- Holds the control board of a pump above its motor, and ties the tops of the front and rear panels together.
- Datum: x from the centreline, y from the front panel's outer face, z from the bench.
- Panels: inner faces at y 2 and y 186, each with 3.4 mm holes at x ±32, z 144; screws enter from outside.
- Board: 80 × 128 × 1.6, centred at x 0, y 94. Its 3.2 mm holes lie at (±35, ±59) and (15, 22.5) from its centre.
- Motor's top at z 117; housing's inside at z 151. Board parts need 19 mm above the board.
- Wires rise from x 48 outward.
- Liquid from a burst tube may splash below; the board carries mains voltage.
- One per pump, 2,000 a year.

A closed plate between the wet side and the board does both jobs. It is 2 mm 5052 aluminium, laser-cut, with both ends folded up to meet the panels. Its outside length of 184 mm fills the space between them.

The underside lies at z 122, 5 mm above the motor. The ends rise 27 mm to z 149, which puts the screw holes 5 mm below their edge. Four 4.2 mm holes there take M3 clinch nuts, so that the panels can be screwed on from outside without holding a nut.

Plain screws wouldn't reliably earth the plate: the panels are painted, the board above it carries mains voltage, and the heads of the rear screws can be touched. So an M3 toothed washer goes under the head of each rear screw and bites through the paint into the earthed panel. The screw and its clinch nut carry the earth on to the plate, which is left bare.

Five more 4.2 mm holes take clinched standoffs. Standing 8 mm from the underside, they put the board's top at z 131.6 and leave 19.4 mm for parts. At 84 mm wide the plate shields the whole board and stays clear of the wires.

The model, in CadQuery:

```python
"""Deck. Ties the tops of the front and rear panels together and carries the board above the wet side. z = 0 is its underside, DECK_Z above the bench."""

import cadquery as cq

DEPTH = 188
CHASSIS_T = 2
M3_CLINCH = 4.2
DECK_W, DECK_Z, DECK_H, DECK_SCREWS = 84, 122, 27, [(-32, 144), (32, 144)]  # the screws' x and z, with z from the bench
BOARD_AT = (0, DEPTH / 2)
BOARD_HOLES = [(15, 22.5), *[(x, y) for x in (-35, 35) for y in (-59, 59)]]
STANDOFFS = [(BOARD_AT[0] + x, BOARD_AT[1] + y) for x, y in BOARD_HOLES]
UP = (True, True, False)

t = CHASSIS_T
inside = (
    cq.Workplane("XY", origin=(0, DEPTH / 2, t))
    .box(DECK_W, DEPTH - 4 * t, DECK_H, centered=UP)
    .edges("|X and <Z")
    .fillet(t)
)
standoffs = cq.Workplane("XY").pushPoints(STANDOFFS).circle(M3_CLINCH / 2).extrude(t)
screws = (  # toothed washers under the rear screws' heads earth the deck
    cq.Workplane("XZ")
    .pushPoints([(x, z - DECK_Z) for x, z in DECK_SCREWS])
    .circle(M3_CLINCH / 2)
    .extrude(-DEPTH)
)
deck = (
    cq.Workplane("XY", origin=(0, DEPTH / 2, 0))
    .box(DECK_W, DEPTH - 2 * t, DECK_H, centered=UP)
    .edges("|X and <Z")
    .fillet(2 * t)
    .cut(inside)
    .cut(standoffs)
    .cut(screws)
)

result = deck
```
